To lift a stiff bead, a tyre changer swings a free-turning plastic disc under the tyre. The disc hangs from a curved arm, and this part joins the two.

- Datum: the post's axis at the height of the arm's centre line; z along the post, upward.
- The arm is a box tube 40 mm wide and 50 mm high. Its end face lies 15 mm from the axis. The post leans 12 degrees about the arm's length and is welded on.
- The disc has a 30.2 mm bore and a hub 42 mm long and 48 mm across. Its hub starts 120 mm below the datum.
- An M12 bolt with a 37 mm washer keeps the disc on, with about 1 mm of end play.
- Up to 5 kN acts along the post at the disc's edge, 126 mm from the axis.
- Soap and water.
- 1,000 a year.

The load at the disc's edge bends the journal: 5,000 x 126 = 630 Nm. On a 29.8 mm diameter that is 630,000 / 2,598 = 242 MPa. S235 would just yield, so the post is S355, which also welds well.

It is turned from bar. The upper body is 50 mm in diameter, which gives the disc's hub a full shoulder to run against. The journal below it is 43 mm long for the 42 mm hub, so the bolt can be tightened on its washer without pinching the disc. The end is tapped M12, 21 mm deep.

The journal meets the shoulder in a 2 mm radius. A sharp corner would raise the 242 MPa about threefold locally, and repeated lifts could crack the post there. The radius holds the peak to about 1.9 x 242 = 460 MPa. That is still above the 335 MPa at which S355 yields in 50 mm bar, so the skin of the corner yields a little at the first full lift; as 460 is less than twice 335, it only springs after that. Years of full lifts can still start a crack, so once a year the disc comes off, and the corner is checked for cracks and the journal greased anew.

The disc's designer is asked for a 2.5 mm chamfer at the top of the bore, to clear the radius. Without it the hub would ride on the radius, 1.1 mm below the shoulder, and the bolt would pinch the disc.

A flat milled 15 mm from the axis seats the arm. It is 40 mm wide, and 62 mm long because the tube, leaning 12 degrees and with its corners rounded to 12 mm, covers 26 cos 12° + 16 sin 12° + 24 = 53 mm along the post. Across the post it covers 45 mm, so two corners overhang the flat by 2.5 mm and the weld must fill the gap behind them. The body ends 30 mm above the datum, just past the weld. After welding, the arm is powder coated with journal and thread masked. Both stay bare steel, which soapy water rusts, so the journal must be greased before the disc goes on. The thread must stay free of grease: the bolt goes in with thread lock, which keeps it from working loose and seals out the water.

The part in CadQuery (millimetres):

```python
"""Disc post."""

import cadquery as cq

PITCH = {4: 0.7, 5: 0.8, 6: 1, 8: 1.25, 10: 1.5, 12: 1.75, 14: 2, 16: 2, 20: 2.5}  # ISO coarse threads
PIVOT_D = 30
DISC_HUB = 42
POST_LENGTH = 120
POST_FLAT = 15
DISC_END = -POST_LENGTH - DISC_HUB - 1
CORNER = 2  # radius between journal and shoulder, where the bending peaks; the disc's bore needs a 2.5 mm chamfer to clear it


def drill(d, z, depth):
    """A drilled hole with its 118 degree point."""
    return (
        cq.Workplane("XZ")
        .polyline([(0, z), (d / 2, z), (d / 2, z + depth), (0, z + depth + 0.3 * d)])
        .close()
        .revolve(360, (0, 0, 0), (0, 1, 0))
    )


def tap(size, z, depth):
    """A blind thread, drilled three pitches deeper."""
    thread = cq.Workplane("XY", origin=(0, 0, z)).circle(size / 2).extrude(depth)
    return thread.union(drill(size - PITCH[size], z, depth + 3 * PITCH[size]))


post = (
    cq.Workplane("XY", origin=(0, 0, -POST_LENGTH))
    .circle(25)
    .extrude(POST_LENGTH + 30)
    .faces("<Z or >Z")
    .edges()
    .chamfer(1)
)
pivot = (
    cq.Workplane("XY", origin=(0, 0, DISC_END))
    .circle(PIVOT_D / 2 - 0.1)
    .extrude(-POST_LENGTH - DISC_END)
    .faces("<Z")
    .edges()
    .chamfer(0.5)
)
flat = cq.Workplane("XY", origin=(POST_FLAT, 0, -32)).box(15, 60, 64, centered=(False, True, False))

corner = cq.selectors.BoxSelector((-20, -20, -POST_LENGTH - 1), (20, 20, -POST_LENGTH + 1), boundingbox=True)

result = post.union(pivot).edges(corner).fillet(CORNER).cut(flat).cut(tap(12, DISC_END, 21))
```
